- Houses two radios and the arming switch behind a quadcopter's main cover. Datum: the cover's rim plane at the aircraft's centre, tail toward +y.
- It is joined to the cover's rear wall, whose foot lies at y 120 in the middle and 123 at x ±62, and which leans forward 15 mm in 31. A conical antenna pad swells out of that wall: centre y 92, radius 33 at the foot, 14° draft.
- The floor plate, 2.2 mm below the rim, is 136 mm wide and ends at y 161. A foam strip fills the gap under the hood's rim, and stands 0.8 mm outside it.
- Radios on the floor: 46 x 26 x 11 mm at (-25, 142) and 22 x 16 x 7 mm at (37, 147). Their signals must get out.
- Switch at (46, 131): M6 bush, body 7.9 x 13.2 mm and 14 mm deep with its terminals. It must not turn.
- Leads pass forward at x 14, z 4, through a 16 mm opening.
- Rotor tips sweep the rear corners at z 40; stay 10 mm below.
- 150 needed each year.

Radio must pass, so metal is out. The front has to fit a leaning wall with a cone growing out of it. Nylon powder printing makes that shape directly, and 150 a year doesn't pay for a mould.

The hood is a box 124 mm wide that ends at y 160.2, inside the floor plate's edge. It is 26 mm high. That leaves 14 mm under the rotor tips, and the switch's terminals end 10.5 mm above the rim, clear of the receiver behind them.

Walls are 1.6 mm. The front wall follows cover and cone at a distance of 0.2 mm, which is the room for glue, so the bond spreads over the whole contact and needs no screws. A 16 mm port, open at the bottom, matches the leads' opening and lets the hood lift off with the cover.

The switch sits in a 6.3 mm hole. Two ribs under the roof stand 0.3 mm off its body and keep it from turning when the nut is tightened.

CAD program (CadQuery, mm):

```python
"""Hood."""

import math
import cadquery as cq

SIDES = (-1, 1)
DIAGONAL = math.sqrt(0.5)
GASKET_OUT = 0.8
MOUTH_W, MOUTH_H, STUB_R = 13.7, 22, 192
MOUTH_LEAN, MOUTH_BLEND = 1.1, 4
TAIL_RIBS = [(0, 120, 15, 31, 16), (26, 120, 15, 31, 16), (52, 121, 11, 27, 14), (78, 124, 6, 24, 9), (100, 128, 2, 23, 5)]
RIDGE = [(0, 47), (42, 47), (84, 49), (114, 35), (144, 24), (178, MOUTH_H), (STUB_R, MOUTH_H)]  # R and height along an arm
TOWER_Y, TOWER_H, TOWER_RADIUS, TOWER_DRAFT = 92, 49, 21, 14
PAD_BLEND = 2
PORT_X, PORT_H, PORT_D = 14, 4, 16  # cable way from the hood, open to the rim so that the shell lifts off the leads
TAIL_Y = 161
PRINT_WALL, GLUE_GAP = 1.6, 0.2
HOOD_W, HOOD_H, HOOD_CORNER, HOOD_EDGE = 124, 26, 4, 2
SWITCH_AT = (46, 131)
SWITCH_HOLE = 6.3
SWITCH_CASE = (7.9, 13.2, 9.7)
SKIN_LOW, SKIN_HIGH = -2, HOOD_H + 2  # the slice of the shell that the hood meets
SECTIONS = 20


def all_ribs(ribs):
    """A side's ribs, and the two where it runs into an arm's straight stub."""
    return ribs + [((r - MOUTH_W) * DIAGONAL, (r + MOUTH_W) * DIAGONAL, MOUTH_LEAN, MOUTH_H, MOUTH_BLEND) for r, _ in RIDGE[-2:]]


def control_net(ribs, wall, skirt):
    """Six control points a rib: foot, top of the wall, shoulder, start of the roof, roof, ridge. wall sets them in; the foot lies skirt below the rim."""
    ribs, net = all_ribs(ribs), []
    for k, ((along, out, inset, high, blend), (r, top)) in enumerate(zip(ribs, RIDGE)):
        if k == 0:
            run = cq.Vector(1, 0, 0)
        elif k >= len(ribs) - 2:
            run = cq.Vector(1, 1, 0)
        else:
            run = cq.Vector(*ribs[k + 1][:2], 0) - cq.Vector(*ribs[k - 1][:2], 0)
        inward = cq.Vector(run.y, -run.x, 0).normalized()
        rim, ridge = cq.Vector(along, out, 0), cq.Vector(r * DIAGONAL, r * DIAGONAL, top)
        shoulder = rim + inward * inset + cq.Vector(0, 0, high)
        roof = cq.Vector((shoulder.x + ridge.x) / 2, (shoulder.y + ridge.y) / 2, top)
        rise, over = (shoulder - rim).normalized(), (roof - shoulder).normalized()
        shoulder = shoulder + (over - rise).normalized() * (wall / math.sqrt((1 + rise.dot(over)) / 2))
        foot, down = shoulder - rise * ((shoulder.z + skirt) / rise.z), cq.Vector(0, 0, wall)
        blend -= 0.8 * wall
        net.append([foot, shoulder - rise * blend, shoulder, shoulder + over * blend, roof - down, ridge - down])
    return net


def section(net, t, skirt):
    """The closed outline under the side's skin at t, from 0 in the middle to 1 at the arm's stub."""
    n = len(net) - 1
    weights = [math.comb(n, k) * t ** k * (1 - t) ** (n - k) for k in range(n + 1)]
    rib = [sum((p * w for p, w in zip(row, weights)), cq.Vector(0, 0, 0)) for row in zip(*net)]
    floor = cq.Vector(rib[5].x, rib[5].y, -skirt)
    return cq.Wire.assembleEdges([
        cq.Edge.makeLine(rib[0], rib[1]),
        cq.Edge.makeBezier(rib[1:4]),
        cq.Edge.makeBezier(rib[3:6]),
        cq.Edge.makeLine(rib[5], floor),
        cq.Edge.makeLine(floor, rib[0]),
    ])


def skin(wall=0, past=4):
    """The tail of the solid that lies wall inside the shell's outer face, with its antenna pad; it runs past the rim."""
    net = control_net(TAIL_RIBS, wall, past)
    side = cq.Solid.makeLoft([section(net, k / SECTIONS, past) for k in range(SECTIONS + 1)])
    window = (
        cq.Workplane("XY", origin=(0, 80, SKIN_LOW))
        .box(HOOD_W + 6, 90, SKIN_HIGH - SKIN_LOW, centered=(True, False, False))
    )
    body = (
        cq.Workplane(obj=side)
        .intersect(window)
        .mirror("YZ", union=True)
        .union(tower(wall))
    )
    if PAD_BLEND + wall > 1:  # blend the pad into the roof
        body = (
            body.edges(cq.selectors.BoxSelector((-30, 100, SKIN_LOW + 1), (30, 130, SKIN_HIGH - 1)))
            .fillet(PAD_BLEND + wall)
        )
    return body


def tower(wall):
    """The round pad under the mast."""
    top = TOWER_RADIUS - wall * math.tan(math.radians(45 - TOWER_DRAFT / 2))
    low, high = [top + (TOWER_H - wall - z) * math.tan(math.radians(TOWER_DRAFT)) for z in (SKIN_LOW, SKIN_HIGH)]
    return cq.Workplane(obj=cq.Solid.makeCone(low, high, SKIN_HIGH - SKIN_LOW, cq.Vector(0, TOWER_Y, SKIN_LOW), cq.Vector(0, 0, 1)))


# The shell is the main cover; the origin is the middle of its rim plane. Nylon, so that the radios under it can be heard
start = TOWER_Y
length = TAIL_Y - GASKET_OUT - start
hood = (
    cq.Workplane("XY", origin=(0, start, 0))
    .box(HOOD_W, length, HOOD_H, centered=(True, False, False))
    .edges("|Z").fillet(HOOD_CORNER)
    .faces(">Z").edges().fillet(HOOD_EDGE)
    .cut(skin(-GLUE_GAP))
)
inside = (
    cq.Workplane("XY", origin=(0, start, -1))
    .box(HOOD_W - 2 * PRINT_WALL, length - PRINT_WALL, HOOD_H - PRINT_WALL + 1, centered=(True, False, False))
    .edges("|Z").fillet(HOOD_CORNER - PRINT_WALL)
    .cut(skin(-GLUE_GAP - PRINT_WALL))
)
port = (
    cq.Workplane("XZ", origin=(PORT_X, TAIL_RIBS[0][1], PORT_H))
    .circle(PORT_D / 2)
    .extrude(9, both=True)
)
switch_ribs = (
    cq.Workplane("XY", origin=(*SWITCH_AT, HOOD_H - PRINT_WALL - 3))
    .pushPoints([(side * (SWITCH_CASE[0] / 2 + 0.3 + PRINT_WALL / 2), 0) for side in SIDES])
    .box(PRINT_WALL, SWITCH_CASE[1], 3, centered=(True, True, False))  # ribs keep the switch from turning
)
switch_hole = (
    cq.Workplane("XY", origin=(*SWITCH_AT, HOOD_H))
    .circle(SWITCH_HOLE / 2)
    .extrude(PRINT_WALL + 0.5, both=True)
)

result = hood.cut(inside).cut(port).union(switch_ribs).cut(switch_hole)
```
